A lever on a dividing head moves this pin forward to hold the spindle in one of 24 positions. All distances run forward from the floor of its guide bore, which is 8 mm in diameter and 40 mm deep, in iron.

A pinion drives it: module 0.8, 12 teeth, profile shift 0.3, 9.3 mm wide, axis at 14 mm and 8.24 mm to one side of the bore's axis. The plate that it locks starts at 58 mm, is 7 mm thick and has 6 mm holes. Stroke is 6 mm. Withdrawn, the pin must leave the plate free to turn; forward, a cut must not be able to push it out.

A 20 Nm cut puts 410 N sideways on the tip. Some coolant gets in. We make 1,500 a year.

The pin is 57 mm long, so with its end on the bore floor the tip stops 1 mm short of the plate. Six millimetres of stroke put it 5 mm in, where the shoulder behind the tip meets the plate and ends the travel.

The tip is 5.98 mm and parallel, so a side load has no slope to push it back by; only the last 1.5 mm tapers, to find the hole. The body is 7.97 mm. Forward, the load acts about 20 mm beyond the bore's mouth: 410 N × 20 mm on an 8 mm section is about 165 MPa.

Six rack gaps of module 0.8 are cut across one side, between about 3 and 18 mm from the rear end, covering the whole stroke. The pin is turned, toothed, case-hardened and ground. 16MnCr5 gives hard teeth and tip over a tough core.

CAD program (OpenSCAD, mm):

```openscad
// Rack pin.

$fn = 96;

PLAY = 0.03;
DIRECT_Y = 54;
DIRECT_HOLE = 6;
BACKLASH = 0.06;
PINION_Y = 10;
RACK_MODULE = 0.8;
RACK_D = 8;
RACK_Y = -4;
RACK_TRAVEL = 6;
RACK_GAPS = [-4:1];
RACK_LEAD_IN = 1.5;
RACK_L = DIRECT_Y - 1 - RACK_Y;
RACK_LINE = RACK_D / 2 - RACK_MODULE;
RACK_TIP = DIRECT_HOLE - 0.02;  // the tip is parallel, so the cut can't push it out
RACK_SHOULDER = RACK_L - RACK_TRAVEL + 1;
FOOT_CHAMFER = 0.5;
SHOULDER_CHAMFER = 0.3;

floor_x = RACK_LINE - 1.25 * RACK_MODULE;
pitch = PI * RACK_MODULE;

// half the width of a tooth gap at x
function half_gap(x) = pitch / 4 + BACKLASH / 2 + (x - RACK_LINE) * tan(20);

root = half_gap(floor_x);
mouth = half_gap(RACK_D / 2);

module turned_pin() {
    r = (RACK_D - PLAY) / 2;
    tip_r = RACK_TIP / 2;
    rotate_extrude()
        polygon([
            [0, 0],
            [r - FOOT_CHAMFER, 0],
            [r, FOOT_CHAMFER],
            [r, RACK_SHOULDER - SHOULDER_CHAMFER],
            [r - SHOULDER_CHAMFER, RACK_SHOULDER],
            [tip_r, RACK_SHOULDER],
            [tip_r, RACK_L - RACK_LEAD_IN],
            [tip_r - 0.5, RACK_L],
            [0, RACK_L]
        ]);
}

module tooth_gap() {
    rotate([90, 0, 0])
        linear_extrude(height = 2 * RACK_D, center = true)
            polygon([
                [floor_x, -root],
                [RACK_D / 2, -mouth],
                [RACK_D / 2, mouth],
                [floor_x, root]
            ]);
}

difference() {
    turned_pin();
    for (k = RACK_GAPS)
        translate([0, 0, PINION_Y - RACK_Y + k * pitch])
            tooth_gap();
}
```
